A gas-loaded cylinder helps to hold up a robot's arm. This part closes its rod end and connects the gas and oil fittings. Datum: the end that faces the barrel, z toward the rod's eye.

- Barrel: M80 x 2 thread up to z = 30, then a 76 mm spigot with an O-ring, ending at z = 42.
- Rod: 40 mm, hard-chromed, sliding 242 mm. Rod seal 40 x 48 x 6 and wiper 40 x 46 x 4.
- Two accumulators on opposite sides, with a gauge and a filling valve between them: all M16 x 1.5, sealed by their collars, at z = 62 and 54 mm from the axis.
- A bursting disc, M12 x 1.5, that mustn't point at a fitter beside the cylinder.
- At its shortest, the rod's eye leaves room up to z = 128.
- 250 bar working pressure; dusty air.
- 1,500 a year.

All four side fittings seal on their collars, so they need flat faces. Turning a 120 mm bar and milling four flats at 54 mm from the axis gives these, and something to hold a spanner on.

Continuous-cast ductile iron is dense enough for 250 bar. It also guides the chromed rod directly, so no bush is needed.

Pressure reaches the O-ring on the 76 mm bore. The thinnest wall there is 16 mm, which is thick for its radius. Taken as a ring from 38 to 54 mm radius, it bears most at the bore: 25 MPa x (54² + 38²) / (54² - 38²) gives about 74 MPa. Ductile iron yields at about 250.

Past the barrel, a 52 mm chamber joins the four ports round the rod. Then comes the 40 mm guide, with the seal's groove and the wiper's outside it. The head is 105 mm long, which leaves 23 mm to the eye.

The bursting disc sits in the end face, 37 mm off the axis, and blows along the rod. A 5 mm hole leads to it from the port level.

CAD program (OpenSCAD, mm):

```openscad
// Cylinder head. z runs from the pivot at the cylinder's far end, so the brief's z = 0 lies at HEAD_Z = 408.

$fn = 192;
eps = 0.01;

BARREL_D = 80;
ROD_D = 40;
BARREL_END = 450;
HEAD_D = 120;
HEAD_L = 105;
SPIGOT_D = 76;
SPIGOT_Z = BARREL_END - 12;  // the barrel's end carries an O-ring into the head
HEAD_Z = SPIGOT_Z - 30;
HEAD_TOP = HEAD_Z + HEAD_L;
PORT_Z = BARREL_END + 20;
PORT_FLAT = 54;
FINE = 1.5;  // pitch of the oil and hydraulic ports (ISO 9974)

// groove diameter, width
ROD_SEAL = [48, 6];
ROD_WIPER = [46, 4];
ROD_SEAL_Z = HEAD_TOP - 17;
ROD_WIPER_Z = HEAD_TOP - 7;
BURST_PORT = [0, 37, HEAD_TOP];

// Revolves an outline of [diameter, z].
module turned(outline) {
    rotate_extrude() polygon([for (p = outline) [p[0] / 2, p[1]]]);
}

// Holes go down from z = 0.
module drilled(d, depth) {
    turned([[0, 1], [d, 1], [d, -depth],
            [0, -depth - d / 2 * tan(31)]]);  // a 118 degree drill
}

module oil_port(d, depth) {
    translate([0, 0, -depth]) cylinder(d = d, h = depth + 1);
    drilled(d - FINE, depth + 2 * FINE);
}

function groove(size, z) = [
    [ROD_D, z + size[1]], [size[0], z + size[1]], [size[0], z], [ROD_D, z]
];

module cylinder_head() {
    turned(concat(
        // outside, upwards
        [[HEAD_D - 4, HEAD_Z], [HEAD_D, HEAD_Z + 2],
         [HEAD_D, HEAD_TOP - 2], [HEAD_D - 4, HEAD_TOP]],
        // bore, downwards
        [[ROD_D + 2, HEAD_TOP], [ROD_D, HEAD_TOP - 1]],
        groove(ROD_WIPER, ROD_WIPER_Z),
        groove(ROD_SEAL, ROD_SEAL_Z),
        [[ROD_D, PORT_Z + 9], [52, PORT_Z + 9],
         [52, BARREL_END], [SPIGOT_D, BARREL_END],
         [SPIGOT_D, SPIGOT_Z + 0.5], [SPIGOT_D + 1, SPIGOT_Z],
         [BARREL_D + 1, SPIGOT_Z], [BARREL_D + 1, SPIGOT_Z - 6],
         [BARREL_D, SPIGOT_Z - 6],
         [BARREL_D, HEAD_Z + 0.5], [BARREL_D + 1, HEAD_Z]]
    ));
}

difference() {
    // four milled flats
    intersection() {
        cylinder_head();
        translate([-PORT_FLAT, -PORT_FLAT, HEAD_Z - eps])
            cube([2 * PORT_FLAT, 2 * PORT_FLAT, HEAD_L + 2 * eps]);
    }

    // two accumulators, gauge, filling valve; M16 x 1.5 (ISO 9974), with a seal in each fitting's collar
    for (a = [0, 90, 180, 270])
        rotate([0, 0, a])
            translate([PORT_FLAT, 0, PORT_Z])
                rotate([0, 90, 0]) {
                    oil_port(16, 14);
                    drilled(10, 32);
                }

    translate(BURST_PORT) {
        oil_port(12, 13);
        drilled(5, HEAD_TOP - PORT_Z);
    }
}
```
